The hub of a drone propeller is open on top and needs a cap. Datum: the rotor's axis; heights from the ground.

The hub is 9.5 mm in radius outside, with its rim at 68 mm. Inside is a round recess of 8.45 mm radius with a flat floor at 65.4 mm. The steel shaft, 3.1 mm across, comes through that floor and ends at 66.6 mm. One M1.6 screw with a 4.5 mm flange tightens on the shaft's end. It must hold cap and propeller, and stay reachable with a screwdriver from above.

The cap turns at up to 6,700 rpm, so it must run true. It is the highest point of the craft and takes the first knock in a rollover; stay below 85 mm. Owners remove it to change propellers. Yearly need: 200,000.

Running true at 6,700 rpm asks for a fully round part centred by the hub. The spinner is a domed shell with a skirt of 8.35 mm radius, which enters the recess with 0.1 mm a side. The dome's edge stands 0.2 mm above the hub's rim, so the cap seats only on the recess's floor.

A tube down the middle forms the screw's well. It is 4.8 mm wide at the bottom for the 4.5 mm flange and opens slightly upward for the mould's pin. Its floor is 1.2 mm thick, exactly level with the shaft's end. The screw therefore tightens on steel, while its flange overlaps the floor and keeps cap and propeller on. Moulding tolerance decides whether they are lightly gripped or have slight play.

The crown is at 76 mm. ABS takes the knocks and moulds cheaply at this volume. The wall is about 1.1 mm near the top and thicker at the edge.

CAD program (FreeCAD, mm):

```python
"""Spinner. A dome whose skirt centres it in the hub. The flange of the propeller's screw, in a well in its crown, keeps both on the shaft."""

import FreeCAD as App
import Part
from FreeCAD import Vector

DRIVE_TOP = 64
KNURL_D = 3.1
HUB_WEB, SPINNER_FLOOR = 1.4, 1.2
SHAFT_HOLE_R = KNURL_D / 2 + 0.1
PROP_FLANGE_D = 4.5
HUB_R, HUB_Z = 9.5, (60, 68)
HUB_WALL = 1.0
SPINNER_WELL_R = PROP_FLANGE_D / 2 + 0.15
HEIGHT = 76


def spline(points, tangents):
    curve = Part.BSplineCurve()
    curve.interpolate(
        Points=[Vector(x, 0, z) for x, z in points],
        InitialTangent=Vector(tangents[0][0], 0, tangents[0][1]),
        FinalTangent=Vector(tangents[1][0], 0, tangents[1][1]),
    )
    return curve.toShape()


def polyline(*points):
    return Part.makePolygon([Vector(x, 0, z) for x, z in points])


rim, skirt = HUB_Z[1] + 0.2, HUB_R - HUB_WALL - 0.15
edge, seat, well = rim - 2, DRIVE_TOP + HUB_WEB, SPINNER_WELL_R
crown, root = (well + 0.12, HEIGHT), (well + 1.2, HEIGHT - 1.45)
profile = Part.Wire([
    spline([(HUB_R - 0.05, rim), (6.6, HEIGHT - 2.2), crown], tangents=[(-0.08, 1), (-1, 0.12)]),
    polyline(crown, (well, seat + SPINNER_FLOOR), (SHAFT_HOLE_R, seat + SPINNER_FLOOR), (SHAFT_HOLE_R, seat), (well + 1.05, seat), root),
    spline([root, (5.8, HEIGHT - 3), (skirt - 1, rim)], tangents=[(1, -0.35), (0.05, -1)]),
    polyline((skirt - 1, rim), (skirt - 0.95, edge), (skirt - 0.2, edge), (skirt, edge + 0.3), (skirt, rim), (HUB_R - 0.05, rim)),
])
spinner = Part.Face(profile).revolve(Vector(0, 0, 0), Vector(0, 0, 1), 360)

result = spinner
Part.show(result)
```
